Inside each leg of a motion platform, a piston may run down onto a polyurethane ring if the drive fails. The piston touches only with its rim, and the ring is narrower. Design the piece that lies on the ring and spreads the blow. We build 240 legs a year.

All parts share the leg's axis.

- **Ring:** 64 mm bore, 112 mm outside, 100 mm long. It shortens by up to 40 mm.
- **Piston's rim:** flat, from 99 to 127 mm across.
- **Leg tube:** 130 mm bore. The part moves down in it as the ring gives.
- **Drive screw:** turns in the middle, 40 mm across.

The blow is estimated at 104 kN. It is rare, and the part may be replaced afterwards. Light grease, indoors.

Rim and ring overlap over only about 6 mm of radius, so without a stiff plate the piston would cut into the polyurethane. A flat ring does the job: S355, laser-cut and tumbled, then bonded to the buffer.

- **Bore 60 mm, outside 124 mm:** this covers the ring's whole face, leaves 3 mm to the tube all round, and clears the screw by 10 mm.
- **Thickness 10 mm:** the rim presses at a mean radius of about 56 mm and the ring answers at 45. That twists the plate with 104,000 · 10.7 / 2π = 177 N m. On a section 32 by 10 mm this gives about 330 MPa on average, just under the steel's 355. The bore's edge sees more and may yield, which a part that may be replaced can afford. At 8 mm it would be about 520, and the plate would dish.

The model, in CadQuery:

```python
"""Buffer plate."""

import cadquery as cq

LOWER_BUFFER_BORE = 64
BUFFER_PLATE = (LOWER_BUFFER_BORE - 4, 124, 10)  # bore, outside, thickness; spreads the blow of the piston's rim over the ring's whole face


def sleeve(bore, d, length, start=0):
    return cq.Workplane("XY", origin=(0, 0, start)).circle(d / 2).circle(bore / 2).extrude(length)


result = sleeve(*BUFFER_PLATE)
```
